Filled bags leave our sealing jaws downward, through a 1.5 mm sheet guard. We need the piece that leads them out, and a new film's loose end too, without letting a finger in.

Datum: the guard's upper face, where the film's centre passes.
- The chain of bags is 27 mm wide and up to 7 mm thick. It may swing 11 mm to front or rear when it arrives.
- The guard gets whatever opening you need, plus two M4 clearance holes 23 mm behind the film, 32 mm apart.
- A jaw sweeps over at 21.5 mm height. That is 23 mm from the guard's underside.
- ISO 13857 asks for 20 mm of distance behind a slot of up to 8 mm, and for at least 80 mm behind a wider one.

Film slides on plastic from a slope of about 27°. 30 a year.

The jaw is 23 mm from the outside, so the outlet may not exceed 8 mm. The bags need 7. I make the throat 34 x 7.5 mm; even printed 0.5 mm too wide it stays within the limit.

From there the funnel opens to 54 x 30 mm at 19 mm height, 2.5 mm under the jaw. Its front and rear flanks rise at 59°, far steeper than the 27° at which film starts to slide.

Such a tapering shape with thin walls would need a mould with two halves, which 30 a year never pay back. It is laser sintered in PA12, which is tough and smooth enough for film.

The throat runs on through the guard as a spigot, flush with its underside, so no sheet edge catches a bag. A 0.5 mm chamfer helps it in. A 3 mm flange lies on the guard, with both screw holes behind the funnel, where nuts clear its flank.

CAD program (CadQuery, mm):

```python
"""Bag funnel. The guard's upper face is z = 0, and the film's centre passes it at x = -38, y = 0, not at the origin."""

import cadquery as cq

CLEAR = {3: 3.4, 4: 4.5, 5: 5.5, 6: 6.6, 8: 9}  # ISO 273 medium
SHEET = 1.5  # covers

TUBE_X = -95
FILM_W = 54
CHAIN_X = TUBE_X + 4.5 - FILM_W / 2, TUBE_X + 4.5
JAW_X = -66
KNIFE_X = sum(CHAIN_X) / 2 - JAW_X
BAG_THROAT, BAG_MOUTH, BAG_FUNNEL_H, BAG_FUNNEL_WALL = (34, 7.5), (54, 30), 19, 2  # ISO 13857 asks for 20 mm behind a slot of up to 8 mm
BAG_SPIGOT_LEAD = 0.5
BAG_FLANGE, BAG_FLANGE_T, BAG_FUNNEL_SCREWS = ((-25, 25), (-10, 30)), 3, [(-16, 23), (16, 23)]  # from the film's centre


def bag_way(size, more=0):
    return cq.Sketch().rect(size[0] + 2 * more, size[1] + 2 * more).vertices().fillet(3 + more)


def funnel(more=0):
    """The bag's way from throat to mouth, widened by more on each side."""
    mouth = bag_way(BAG_MOUTH, more).moved(cq.Location(cq.Vector(0, 0, BAG_FUNNEL_H)))
    return film.placeSketch(bag_way(BAG_THROAT, more), mouth).loft()


film = cq.Workplane("XY", origin=(KNIFE_X, 0, 0))

(x0, x1), (y0, y1) = BAG_FLANGE
flange = (
    film.center((x0 + x1) / 2, (y0 + y1) / 2)
    .rect(x1 - x0, y1 - y0)
    .extrude(BAG_FLANGE_T)
    .edges("|Z")
    .fillet(4)
    .faces(">Z")
    .workplane(origin=(KNIFE_X, 0, BAG_FLANGE_T))
    .pushPoints(BAG_FUNNEL_SCREWS)
    .hole(CLEAR[4])
)

spigot = (
    film.placeSketch(bag_way(BAG_THROAT, BAG_FUNNEL_WALL))
    .extrude(-SHEET)
    .faces("<Z")
    .edges()
    .chamfer(BAG_SPIGOT_LEAD)
)

result = (
    flange.union(spigot)
    .union(funnel(BAG_FUNNEL_WALL))
    .cut(funnel())
    .cut(film.placeSketch(bag_way(BAG_THROAT)).extrude(-SHEET))
)
```
